Two ribs connect our flail mower's sheet hood to the machine's front carrier. Design one; both are the same.

Datum: the hood's rear top corner, x rearward, z up, in mm. The hood's top runs level forward to x = −192. Its back slopes to (77, −152), then drops straight to z = −237. A 30 × 50 cross beam fills x 77 to 107, z −212 to −162. A 30 mm square tube lies on the slope, centred at (62, −90). Both pass through the rib's plane.

The rib lies against the carrier's side plate, with a 1 mm shim between them at each bolt, bolted with M12 at (152, 1) and (112, −70). A carrier bracket starts at x = 188. Two cables, 13 and 8 mm, must pass close to (106, −132).

Each rib holds half of 100 kg, acting at x = −94. Twenty a year, outdoors.

The main loads lie in one plane, so the rib is a single flat plate of 5 mm S355, cut by laser to the hood's outline. Its edge follows 187 mm of the top and the 170 mm slope, less the square tube's notch, which gives long welds on thin sheet. It stands 10 to 17 mm above the hood's top and runs back over the upper bolt.

Notches fit round the beam with 0.6 mm and round the square tube with 0.8 mm, so both can be slid in and welded to the hood's structure.

Half of 100 kg is 490 N, 226 mm ahead of the bolts' middle: 111 N·m. Over 81.5 mm between the bolts that is 1.4 kN each, and with the weight about 1.5 kN. On 12 × 5 mm it presses with 25 MPa.

The rear edge ends at x = 170, 18 mm short of the bracket. A 30 mm hole takes a rubber grommet, so the cables never touch a cut edge.

The part in FreeCAD (millimetres):

```python
"""Hood rib in side view: x runs rearward, y up (the brief's z). The brief's datum lies at (-444, 352)."""

import FreeCAD as App
import Part
from FreeCAD import Vector
from math import acos, atan2, cos, degrees, radians, sin, tan

CLEAR = {3: 3.4, 4: 4.5, 5: 5.5, 6: 6.6, 8: 9, 10: 11, 12: 13.5, 16: 17.5}  # ISO 273, medium


def polar(centre, radius, angle):
    return centre[0] + radius * cos(radians(angle)), centre[1] + radius * sin(radians(angle))


def ring_of(centre, radius, count, start=0):
    return [polar(centre, radius, start + 360 * k / count) for k in range(count)]


def square_of(centre, side, turn=0):
    return ring_of(centre, side / 2 ** 0.5, 4, 45 + turn)


def outline(corners):
    """A face through corners (x, y) or (x, y, radius)."""
    points, arcs = [Vector(c[0], c[1], 0) for c in corners], []
    for k, corner in enumerate(corners):
        at, radius = points[k], corner[2] if len(corner) > 2 else 0
        if not radius:
            arcs.append((at, None, at))
            continue
        back, on = (points[k - 1] - at).normalize(), (points[(k + 1) % len(points)] - at).normalize()
        half = acos(max(-1, min(1, back.dot(on)))) / 2
        leg, rise = radius / tan(half), radius / sin(half) - radius
        arcs.append((at + back * leg, at + (back + on).normalize() * rise, at + on * leg))
    edges = []
    for (start, middle, end), following in zip(arcs, arcs[1:] + arcs[:1]):
        if middle is not None:
            edges.append(Part.Arc(start, middle, end).toShape())
        if (following[0] - end).Length > 1e-6:
            edges.append(Part.LineSegment(end, following[0]).toShape())
    return Part.Face(Part.Wire(edges))


def holes(places, diameter):
    """Round holes through the steel."""
    return [Part.makeCylinder(diameter / 2, STEEL, Vector(x, y, 0)) for x, y in places]


STEEL = 5
HITCH_BOLTS = [(-292, 353), (-332, 282)]
HOOD_TOP = 352
HOOD_LIP_Z = 200
HOOD_REAR = (-444, HOOD_TOP)
HOOD_KNEE = (-367, HOOD_LIP_Z)
BACK_ANGLE = degrees(atan2(HOOD_KNEE[1] - HOOD_REAR[1], HOOD_KNEE[0] - HOOD_REAR[0]))
STAY_SIZE = 30
STAY_DOWN = 108
STAY = polar(polar(HOOD_REAR, STAY_DOWN, BACK_ANGLE), STAY_SIZE / 2, BACK_ANGLE + 90)
REAR_BEAM = (30, 50)
REAR_BEAM_Z = 165
LEAD_HOLE = (-338, 220)
GROMMET_SEAT = 30
JUNCTION_Z = REAR_BEAM_Z + REAR_BEAM[1] / 2


def stay_section():
    return square_of(STAY, STAY_SIZE + 1.6, BACK_ANGLE)


knee_x, back, low, high = HOOD_KNEE[0], HOOD_KNEE[0] + REAR_BEAM[0] + 0.6, REAR_BEAM_Z - REAR_BEAM[1] / 2 - 0.6, JUNCTION_Z + 0.6
rib = outline([(-631, HOOD_TOP), (-617, 362, 10), (-449, 369), (-274, 374, 16), (-274, 338, 16), (-312, 305, 15), (-312, 125, 20), (knee_x, 116),
               (knee_x, low), (back, low), (back, high), (knee_x, high), HOOD_KNEE, HOOD_REAR]).extrude(Vector(0, 0, STEEL))
rib = rib.cut(outline(stay_section()).extrude(Vector(0, 0, STEEL)))
for hole in holes(HITCH_BOLTS, CLEAR[12]) + holes([LEAD_HOLE], GROMMET_SEAT):
    rib = rib.cut(hole)

result = rib
Part.show(result)
```
